Motor and sensor cables of a tugger's steering unit rise through the hollow pivot as one bundle, and must be gripped just below it so that the twist stays above. Take the pivot's axis and the underside of the unit's top plate as datum. A bought clip with an 18 mm loop holds the bundle on the axis, 19 mm below the plate; its seat lies 11.2 mm from the loop's centre, and its M6 screw 21.5 mm to one side. The plate offers two M4 threads, 40 mm from the axis in that same sideways direction, and 26 and 42 mm from it across. A motor begins 56 mm sideways. Allow for a 20 N tug on the bundle. Dry, 300 a year.

The clip needs a vertical seat 11.2 mm from the axis, and the threads are in a horizontal plate, so one bend does it: an L of 2 mm sheet. The upper leg is 20 mm wide, carries two 4.5 mm holes, and stops at 50 mm sideways, short of the motor. The lower leg hangs down 29 mm and has an ear toward the axis. In the ear an 8.7 mm hole takes an M6 clinch nut, since the sheet is too thin for the clip's thread. The ear starts 9 mm below the plate, clear of the bend.

A 20 N tug at the axis bends the leg at its first screw hole with 20 × 26 / 10.3 = 50 MPa, and twists it with about 40 MPa. Galvanised sheet carries that, and needs no coating after the laser and the brake.

The part in CadQuery (millimetres):

```python
"""Cable bracket. Hangs under the top plate, and holds the clip that grips the cables below the pivot's bore."""

import cadquery as cq

SMALL_CLIP, LOOM_CLIP, GUIDE_LOOP = 12, 18, 25  # bores: the first two grip their bundles, the third only guides
CLIP_UP = {bore: bore / 2 + 2.2 for bore in (SMALL_CLIP, LOOM_CLIP, GUIDE_LOOP)}  # the middle of the loop over its seat
CLIP_REACH = {bore: bore / 2 + 12.5 for bore in CLIP_UP}  # and from its screw
PLATE_T = 12
TOP_PLATE_Z = 165
UNDER_TOP_PLATE = TOP_PLATE_Z - PLATE_T
PIVOT_CLIP_Z, CABLE_BRACKET_T, CABLE_BRACKET_SCREWS = 134, 2, ((40, 26), (40, 42))
CLINCH_NUT = {4: (5.4, 7.9, 2), 6: (8.7, 11, 4)}  # hole, body, height
CLEARANCE = {3: 3.4, 4: 4.5, 5: 5.5, 6: 6.6, 8: 9, 10: 11, 12: 13.5}

(x, y), web, reach, clip = CABLE_BRACKET_SCREWS[-1], CLIP_UP[LOOM_CLIP], CLIP_REACH[LOOM_CLIP], PIVOT_CLIP_Z - UNDER_TOP_PLATE
t = CABLE_BRACKET_T

# The section of a bent sheet, with an inside radius of t
bracket = (
    cq.Workplane("YZ", origin=(x, 0, 0))
    .moveTo(y + 8, 0)
    .lineTo(web + 2 * t, 0)
    .tangentArcPoint((-2 * t, -2 * t))
    .lineTo(web, clip - 10)
    .lineTo(web + t, clip - 10)
    .lineTo(web + t, -2 * t)
    .tangentArcPoint((t, t))
    .lineTo(y + 8, -t)
    .close()
    .extrude(10, both=True)
)
clip_seat = (
    cq.Workplane("XZ", origin=(0, web, 0))
    .center(reach, clip)
    .rect(24, 20)
    .circle(CLINCH_NUT[6][0] / 2)
    .extrude(-t)
)

result = (
    bracket.union(clip_seat)
    .copyWorkplane(cq.Workplane("XY"))
    .pushPoints(CABLE_BRACKET_SCREWS)
    .hole(CLEARANCE[4])
)
```
